A finned coil for R410A needs six U-shaped tubes per unit, 120,000 a year, that carry refrigerant across the air stream and back. The two end sheets are 0.8 mm thick with inner faces 582.6 mm apart, and have 10 mm holes at 32 mm pitch. Fins between them have collars of the same bore, and heat must pass into these.

At the open end, connecting bends of 8 mm tube are brazed in, 8 mm deep, and the joint should stay clear of the sheet. At the closed end there is 31 mm between the sheet's outer face and the drain pan's wall. Pressure reaches 41.5 bar.

Copper carries the heat, brazes easily and, when soft, can be bent tightly and expanded into the fins afterwards. Holes and collars fix the outside at 10 mm after expansion, the state that the program draws. A 0.9 mm wall leaves a bore of 8.2 mm, which takes the 8 mm connecting bends with 0.1 mm all round for the filler, so no tube end needs swaging.

Tube of 10 mm would not slide into those holes and collars. The hairpins are therefore bent from 9.7 mm tube with a 0.95 mm wall, and once they are in, a bullet pushed down each leg from the open end widens the bore from 7.8 to 8.2 mm. This also shortens the legs, so they must be cut longer than drawn, by an amount still to be found on trial coils.

Pitch sets the bend's centre-line radius at 16 mm, or 1.6 diameters, tight enough to need a mandrel. The straight legs are 600 mm long. That leaves 10 mm standing out of the sheet at the open end for brazing, and 5 mm before the bend starts at the other. The bend then ends about 26 mm from the sheet, inside the 31 mm available.

Hoop stress in the legs is 4.15 × 10 / (2 × 0.9) = 23 MPa. The bend is not expanded and stays at 9.7 mm. Bending thins its outer wall from 0.95 to about 0.73 mm, which gives 4.15 × 9.7 / (2 × 0.73) = 28 MPa, still below the 40 MPa or so at which soft copper yields.

CAD program (FreeCAD, mm):

```python
"""Hairpin."""

import FreeCAD as App
import Part
from FreeCAD import Vector

OPEN_L = -327
OPEN_R = 254
TUBE_D = 10
TUBE_WALL = 0.9
TUBE_PITCH = 32
HAIRPIN_X, TUBE_END = OPEN_L - 7, OPEN_R + 12
leg = TUBE_END - HAIRPIN_X
d = TUBE_D
wall = TUBE_WALL

X = Vector(1, 0, 0)
outer = Part.Wire(Part.makeCircle(d / 2, Vector(0, 0, 0), X))
inner = Part.Wire(Part.makeCircle(d / 2 - wall, Vector(0, 0, 0), X))
ring = Part.makeFace([outer, inner], "Part::FaceMakerBullseye")

lower = ring.extrude(X * leg)
upper = lower.translated(Vector(0, TUBE_PITCH, 0))
bend = ring.translated(X * leg).revolve(
    Vector(leg, TUBE_PITCH / 2, 0), Vector(0, 0, 1), 180
)

result = lower.multiFuse([bend, upper])
Part.show(result)
```
